In a telescopic lift, a 15 mm wide belt is tied to a moving member, and this piece fills the space between the two. The belt's smooth back runs 7 mm off the member's flat face. A toothed plate on the belt's other side, with four M3 threads 18 mm along and 11.5 mm across from the middle, has to be drawn against it. The member offers three screw holes for M5 on the belt's centreline, 25 mm apart, reached only from its far side. Guide blocks leave 34 mm of width, and an idler's flange comes within 37 mm of the middle at one end. Pull along the belt reaches 1.3 kN. Each lift has two, so 400 a year.

The screws into the member come from its far side, so this pad must carry the threads. The toothed plate must already be tight on the belt by then, and its screws have to vanish under the pad.

I mill it from 6061 bar, 70 x 32 mm and 7 mm thick, which meets the belt's back exactly and leaves 1 mm to the guide blocks on each side. Four M3 holes are counterbored 3.3 mm deep in the face that goes against the member, so the 3 mm heads lie below it. They sit outside the belt's edges.

Three M5 threads run through the middle. At about 6 kN of preload each and a friction of 0.15, they hold 2.7 kN, twice the pull. The screws must end within the 7 mm, because the belt lies across the threads' far ends.

The model, in CadQuery:

```python
"""Belt pad."""

import math
import cadquery as cq

CLEARANCE = {3: 3.4, 4: 4.5, 5: 5.5, 6: 6.6, 8: 9, 10: 11, 12: 13.5}  # ISO 273
COUNTERBORE = {3: 6.5, 4: 8, 5: 10, 6: 11, 8: 15, 10: 18, 12: 20}
SIZE_15_TOP = 28
MINI_15_TOP = 16
HTD_5_PITCH = 5
HTD_5_BACK = 1.13  # from the pitch line


def pitch_radius(pitch, teeth):
    return pitch * teeth / math.tau


COLUMN_X = (-32, 23)
WALL_X = (COLUMN_X[0] - SIZE_15_TOP - 12, COLUMN_X[0] - SIZE_15_TOP)
WALL_BAND = WALL_X[1] + 1.5
COLUMN_BACK = 7
FLOOR_X = COLUMN_X[0] + COLUMN_BACK
ARM_BOX_X = (FLOOR_X + MINI_15_TOP, 19)
ARM_BAND = ARM_BOX_X[0] - 1.5
DOUBLER_TEETH = 20
DOUBLER_X = (WALL_BAND + ARM_BAND) / 2
DOUBLER_R = pitch_radius(HTD_5_PITCH, DOUBLER_TEETH)
PAD_T = round(DOUBLER_X - WALL_BAND - DOUBLER_R - HTD_5_BACK, 1)
GRIP_L = 70
GRIP_W = 32
GRIP_HOLES = (11.5, 18)
GRIP_SUNK = 3.3
PAD_HOLES = (-25, 0, 25)

result = (
    cq.Workplane("XY")
    .box(GRIP_L, GRIP_W, PAD_T, centered=(True, True, False))
    .faces("<Z")
    .workplane(origin=(0, 0, 0))
    .rarray(2 * GRIP_HOLES[1], 2 * GRIP_HOLES[0], 2, 2)
    .cboreHole(CLEARANCE[3], COUNTERBORE[3], GRIP_SUNK)
    .faces("<Z")
    .workplane(origin=(0, 0, 0))
    .pushPoints([(x, 0) for x in PAD_HOLES])
    .hole(5)
)
```
